The control panel of a laboratory oven sits flush in its front frame and is held from behind at four points, two on the frame's lower flange and two on the upper. At each point an M4 stud on the panel points rearward, 29.5 mm from the flange's inner face, and the panel's folded rear edge lies 12.5 mm behind the frame's front face. The lower flange is only 15 mm deep, measured from that front face. On assembly the panel must shift a little, to even out a gap of 1.5 mm round it. Hoses push on to nozzles low on the panel; a tug of 50 N on one puts about 40 N on the nearest support. Each oven takes four, so 4,800 are needed a year, from a sheet-metal and welding shop.

Each support is a flat tongue that stands on the frame's flange and reaches behind the panel. I laser cut it from 2 mm DC01 and weld it to the frame before powder coating; it needs no bend.

Its front face lies 12.5 mm behind the frame's face, where the panel's folded edge rests on it and so comes flush. At 2 mm thick its back is at 14.5 mm, still on the 15 mm flange.

The hole is 29.5 mm from the foot and the tongue 18 mm wide. A pull of 40 N bends the foot to 40 x 29.5 / (18 x 2² / 6) = 98 MPa; in 1.5 mm sheet it would be 175 MPa.

The hole is 5 mm for an M4 stud, so the panel can move 0.5 mm each way before its nuts are tightened. The tongue is the same left and right of its middle, and one piece serves both flanges.

CAD program (OpenSCAD, mm):

```openscad
// Panel lug.

$fn = 96;

HEIGHT = 535;
FOOT_H = 23;
BODY_H = HEIGHT - FOOT_H;
FRAME_T = 1.5;
BRACKET_T = 2;
PANEL_STUD_PITCH = [110, 450];

width = 18;
hole = (BODY_H - PANEL_STUD_PITCH[1]) / 2 - FRAME_T;
length = hole + 7;
corner_r = 3;

module lug() {
    linear_extrude(BRACKET_T)
        difference() {
            hull() {
                translate([-width / 2, 0])
                    square([width, length - corner_r]);
                for (x = [-1, 1])
                    translate([x * (width / 2 - corner_r), length - corner_r])
                        circle(corner_r);
            }
            translate([0, hole])
                circle(5 / 2);
        }
}

lug();
```
